The front end of a small lead screw turns in this bearing and pushes on it with up to 12 N, outward, at up to 3,600 rpm. It sits in a Ø4 hole through a 1.2 mm steel upright. Measured inward from the upright's outer face, the screw's tip lies at 0.8 mm. The tip is a dome of R1.77, 0.3 mm high, on a Ø1.97 journal; the M3 thread starts at 2.7 mm.

Two Ø7 bushes of the slider land on the upright's inner face, with their axes 6.5 mm from the screw's. Between them the slider's body comes no closer than 3.7 mm from the outer face. 30,000 are needed a year, and the bearing gets grease only once.

Acetal slides well on stainless steel with little grease, and moulding gives the blind bore, flange and ribs in one shot. The floor is cupped to R2.2, a little wider than the dome, so the thrust itself centres the screw while the Ø2.1 bore stays clear of the journal. The contact is small and near the axis, which keeps the friction torque low.

The flange lies inside the upright, so the 12 N presses it against the steel and cannot push the bush out. At Ø5.6 it passes between the slider's bushes with 0.2 mm to spare, and its face at 2 mm stays clear of the thread and the slider.

The shank is Ø3.96. Eight ribs reach Ø4.1 and crush in the Ø4 hole, so the grip does not depend on a close moulding tolerance. A 0.2 mm chamfer leads the shank in.

CAD program (CadQuery, mm):

```python
"""Tip bush."""

import math
import cadquery as cq

SHEET = 1.2
TIP_SEAT_D = 4
LEAD_IN = 0.2
TIP_FLANGE_D, TIP_FLANGE_T = 5.6, 0.8
TIP_SHANK_D = TIP_SEAT_D - 0.04
TIP_RIBS, TIP_RIB_W, TIP_PRESS = 8, 0.9, 0.1  # crush ribs
TIP_PROUD, TIP_DIMPLE_D = 0.2, 1.8
TIP_FLOOR = 0.8
TIP_BORE_D = 2.1
TIP_CUP_R = 2.2  # the cupped floor centres the screw's dome and takes its thrust

bore, mouth = TIP_BORE_D / 2, SHEET + TIP_FLANGE_T
cup_rim = TIP_FLOOR + TIP_CUP_R - math.sqrt(TIP_CUP_R**2 - bore**2)
cup_mid = math.asin(bore / TIP_CUP_R) / 2

bush = (
    cq.Workplane("XY", origin=(0, 0, -TIP_PROUD))
    .circle(TIP_SHANK_D / 2)
    .extrude(SHEET + TIP_PROUD)
    .faces("<Z")
    .chamfer(LEAD_IN)
    .faces("<Z")
    .workplane()
    .hole(TIP_DIMPLE_D, TIP_PROUD)
)
flange = cq.Workplane("XY", origin=(0, 0, SHEET)).circle(TIP_FLANGE_D / 2).extrude(TIP_FLANGE_T)

# crush ribs
ribs = (
    cq.Workplane("XY", origin=(0, 0, LEAD_IN))
    .polarArray(TIP_SHANK_D / 2, 0, 360, TIP_RIBS)
    .rect(TIP_RIB_W, TIP_RIB_W)
    .extrude(SHEET - LEAD_IN)
    .intersect(
        cq.Workplane("XY", origin=(0, 0, LEAD_IN))
        .circle((TIP_SEAT_D + TIP_PRESS) / 2)
        .extrude(SHEET - LEAD_IN)
    )
)

# blind bore with a cupped floor
blind_bore = (
    cq.Workplane("XZ")
    .moveTo(0, TIP_FLOOR)
    .threePointArc(
        (TIP_CUP_R * math.sin(cup_mid), TIP_FLOOR + TIP_CUP_R * (1 - math.cos(cup_mid))),
        (bore, cup_rim),
    )
    .lineTo(bore, mouth - LEAD_IN)
    .lineTo(bore + LEAD_IN, mouth)
    .lineTo(0, mouth)
    .close()
    .revolve(360, (0, 0, 0), (0, 1, 0))
)

result = bush.union(flange).union(ribs).cut(blind_bore)
```
